- One of two parallel plates, 60 mm apart, that form the frame inside a rubber track.
- Datum in mm: y from the robot's rear, z from the ground.
- Bogie pivots: 20 mm axles at y 452 and 894, z 251.5, each carrying up to 2.8 kN shared by both plates. Under each, at z 183.5, a stop pin with an 11.8 spigot.
- Hull mounting: three spacers with 15.8 spigots at y 589, 757 and 1012, z 218.
- Idler: 25 mm axle at y 1193, z 251.5, moving 20 back and 10 forward. Two guide bars hold it, with M8 screws at y 1156 and 1190, z 223.3 and 279.7.
- Tensioner: a painted 8 mm cross plate at y 1044 to 1052, z 251.5, with tabs 24 high, pushed back by 1.9 kN, or 5.1 kN at full recoil.
- Wheel axles swing up to z 124. The track's guide horns run in lanes that begin 8 mm outside the plate's inner face.
- Grit, salt water, -25 °C.
- 80 a year.

Everything in the track's frame is located by this plate, so all its positions should come from one cut. A flat laser-cut plate does that, and with no bends the same piece serves on either side.

I choose 5 mm aluminium 6061-T6, powder-coated, which stays 3 mm clear of the horns' lanes. Half a bogie's load, 1.4 kN, presses on 20 x 5 mm of hole edge with 14 MPa. Steel of that thickness would weigh nearly three times as much.

Spigots sit in holes 0.3 mm larger. The idler's axle runs in a slot 55.1 mm long and 26 high, whose ends stop its 30 mm of travel. The tensioner's tabs enter a rectangular slot, so its push goes into the plate's edge without screws. That slot is 8.8 x 24.8 mm, 0.8 mm larger than the tabs. With only 0.2 mm they wouldn't enter, as a coat of 0.06 to 0.1 mm on both walls of the slot and both faces of the tab takes 0.24 to 0.4 mm. The 0.4 mm or more that is left allows for the cross plate's rolling tolerance; the spring's push takes up the play.

The outline runs from y = 320 to 1228. Its lowest point is at z = 148, 24 mm above the highest place that the wheel axles reach. Corners are rounded to 12 mm.

The part in CadQuery (millimetres):

```python
"""Side plate, drawn flat: x here is the brief's y, y here is the brief's z, and the thickness runs along z."""

import cadquery as cq

PLATE = 5
THICK_PLATE = 8
CLEAR = {3: 3.2, 4: 4.5, 5: 5.5, 6: 6.6, 8: 9, 10: 11, 12: 13.5}
TUBE_Y = (589, 757, 1012)
TUBE_Z = 218
BOGIE_Y = (452, 894)
ROLLER_Z, IDLER_Y = 251.5, 1193
BEARING_BORE = 20
AXLE_D = 25.04
STOP_R = 68
STOP_SPIGOT = 11.8
SPACER_SPIGOT = 15.8
SLACK, STRETCH, AXLE_SLOT = 20, 10, 26  # the idler's travel back and forward
PLATE_HALF, PLATE_NOSE = 40, 35  # the side plates' reach above and ahead of the idler's axle
LUG_Y = 1044
LUG_TAB = 24
TAB_PLAY = 0.8  # for the paint on the slot and the tab, and the cross plate's rolling tolerance
BLOCK_H = 40
GUIDE_Y = IDLER_Y - 20
GUIDE_T = 16
GUIDE_PLAY = 0.2
GUIDE_SCREWS = 34
SIDES = (1, -1)

GUIDE_HOLES = [(s * GUIDE_SCREWS / 2, 0) for s in SIDES]
GUIDE_Z = [ROLLER_Z + s * (BLOCK_H / 2 + GUIDE_PLAY + GUIDE_T / 2) for s in SIDES]

top, chin, low, arm, nose = ROLLER_Z + PLATE_HALF, ROLLER_Z - PLATE_HALF, 165, 194, IDLER_Y + PLATE_NOSE
plate = (
    cq.Workplane("XY")
    .polyline([(320, 200), (368, low), (905, low), (955, 146), (1002, arm), (1100, arm),
               (nose - 27, chin), (nose, ROLLER_Z - 16), (nose, ROLLER_Z + 16), (nose - 27, top), (350, top), (320, top - 30)])
    .close()
    .extrude(PLATE)
    .edges("|Z").fillet(12)
)
plate = (
    plate.faces(">Z").workplane(origin=(0, 0, PLATE))
    .pushPoints([(y, ROLLER_Z) for y in BOGIE_Y]).hole(BEARING_BORE + 0.3)
    .pushPoints([(y, ROLLER_Z - STOP_R) for y in BOGIE_Y]).hole(STOP_SPIGOT + 0.3)
    .pushPoints([(y, TUBE_Z) for y in TUBE_Y]).hole(SPACER_SPIGOT + 0.3)
    .pushPoints([(GUIDE_Y + y, z) for y, _ in GUIDE_HOLES for z in GUIDE_Z]).hole(CLEAR[8])
    .pushPoints([(IDLER_Y + (STRETCH - SLACK) / 2, ROLLER_Z)])
    .slot2D(SLACK + STRETCH + AXLE_D + 0.06, AXLE_SLOT).cutThruAll()
    .pushPoints([(LUG_Y + THICK_PLATE / 2, ROLLER_Z)])
    .rect(THICK_PLATE + TAB_PLAY, LUG_TAB + TAB_PLAY).cutThruAll()
)

result = plate
```
